The steel cover of an indoor switch box swings on two hinges at one end of the box. Design the half of the hinge that stays on the box.
- It sits on the flat outer face of a 2.5 mm steel end plate. The hinge axis runs parallel to that face, 3.5 mm outside it. The plate's front edge lies 4.15 mm behind the axis, so the cover's knuckle turns clear of it.
- A 4 mm pin, 60 mm long, is held fast in this part.
- The cover's knuckle, 30 mm wide and 8.3 mm over its outside, turns on the middle of the pin through 272 degrees.
- The end plate has an opening 25 mm wide, centred on the hinge, from 7.6 to 20.6 mm behind the axis. This part must close it.
- The axis is vertical. The cover weighs 22 N, its centre is 264 mm from the axis and the hinges are 138 mm apart.
- Dry indoor use; 3,000 a year.

The cover hangs like a door, so each hinge is pulled sideways with 22 x 264 / 138 = 42 N as well as carrying weight along the pin. That is a small load, and 1.5 mm DC01, which curls easily, is enough. The leaf is laser cut, curled and spot welded to the end plate.

The curl wraps 270 degrees round the 4 mm pin. A 31 mm gap in its middle takes the cover's 30 mm knuckle and leaves two curls of 14.5 mm, which can be crimped on the pin. When the pull runs along the leaf, it acts 2.75 mm from the sheet's middle. Over 29 mm of curl that gives 42 x 2.75 / 10.9 = 11 MPa.

The flat leg reaches 36 mm behind the axis and is 60 mm wide, so it also serves as the lid of the opening. The gap for the knuckle stops 6 mm behind the axis, which still leaves about 1.6 mm of lap over the opening's nearest edge.

The model, in build123d:

```python
"""Hinge leaf."""

from build123d import *

SHEET = 1.5
HINGE_PIN = 4
HINGE_W = 60
KNUCKLE = 30


def outline(*points):
    """A face through (x, y) or (x, y, corner radius)."""
    with BuildSketch() as face:
        Polygon(*[p[:2] for p in points])
        for x, y, r in (p for p in points if len(p) == 3):
            fillet(face.vertices().sort_by_distance((x, y, 0))[0], r)
    return face.face()


def panel(x0, x1, y0, y1, *radius):
    (x0, x1), (y0, y1) = sorted((x0, x1)), sorted((y0, y1))
    return outline(*[(x, y, *radius) for x, y in ((x0, y0), (x1, y0), (x1, y1), (x0, y1))])


def knuckle(t, bore, leg):
    """The section of a curl of 270 degrees about the origin; its leg runs along +z on the -x side."""
    r = bore / 2
    with BuildSketch() as curl:
        Circle(r + t)
        Circle(r, mode=Mode.SUBTRACT)
        add(panel(-bore - t, 0, 0, bore + t), mode=Mode.SUBTRACT)
        add(panel(-r - t, -r, 0, leg))
    return Plane.XZ * curl.face()


with BuildPart() as leaf:
    extrude(knuckle(SHEET, HINGE_PIN, 36), HINGE_W / 2, both=True)
    Box(12, KNUCKLE + 1, 12, mode=Mode.SUBTRACT)

result = leaf.part
```
